On each side of a tracked robot, the front wheel must turn a second sprocket further out on the same axis. Design the piece that joins them; we need 80 a year.

Measure from the outer face of the first sprocket's web, outward. The wheel's hub stands 3 mm proud of that face, as a 47.96 mm spigot. The second sprocket's web starts at 25 mm, is 4 mm thick and has a 48 mm bore. Both webs have four holes for M4 screws on a 57 mm circle, and the hub behind the first web is tapped to match.

Inside, a fixed axle of 30 mm with a 39 mm circlip reaches to 7 mm. A 28 mm collar follows to 11 mm, then a 20 mm shaft; all must stay free. Openings in the webs begin at 78 mm diameter and stay clear. Torque peaks at 20 N m, in mud and water.

The two webs must sit 25 mm apart and run true to each other, so this is a thick sleeve with a register at each end. A 48 mm socket fits over the hub's spigot, and a 47.96 mm spigot, 4 mm long, fills the second web's bore.

It is turned from 6061-T6 and black anodised. Four 4.5 mm holes run right through, so one set of long M4 screws clamps sprocket, sleeve and sprocket to the hub. At 20 N m each screw position carries 20 / (4 x 0.0285) = 175 N, which aluminium takes easily.

The outside is 66 mm. That leaves 2.25 mm of wall outside the screw holes and the same between them and the socket, and stays clear of the webs' openings. Beyond the socket the bore is 42 mm, which clears the collar and the shaft.

The part in CadQuery (millimetres):

```python
"""Wheel coupler. z points outward; the outer face of the first sprocket's web lies at z = 57."""

import cadquery as cq

SLIP = 0.04  # off every spigot and journal
CLEAR = {2.5: 2.9, 3: 3.4, 4: 4.5, 5: 5.5, 6: 6.6}
WHEEL_PCD = 57
HUB_D = 66
HUB_PILOT = 48

coupler = (
    cq.Workplane("XY", origin=(0, 0, 57))
    .circle(HUB_D / 2)
    .extrude(25)
    .faces(">Z")
    .edges()
    .chamfer(0.5)
    # spigot
    .faces(">Z")
    .workplane()
    .circle((HUB_PILOT - SLIP) / 2)
    .extrude(4)
    # bore and pilot recess
    .faces(">Z")
    .workplane()
    .hole(42)
    .faces("<Z")
    .workplane()
    .hole(HUB_PILOT, 9)
    .faces("<Z or >Z")
    .edges()
    .chamfer(0.5)
    # bolt circle
    .faces(">Z")
    .workplane()
    .polarArray(WHEEL_PCD / 2, 0, 360, 4)
    .hole(CLEAR[4])
)

result = coupler
```
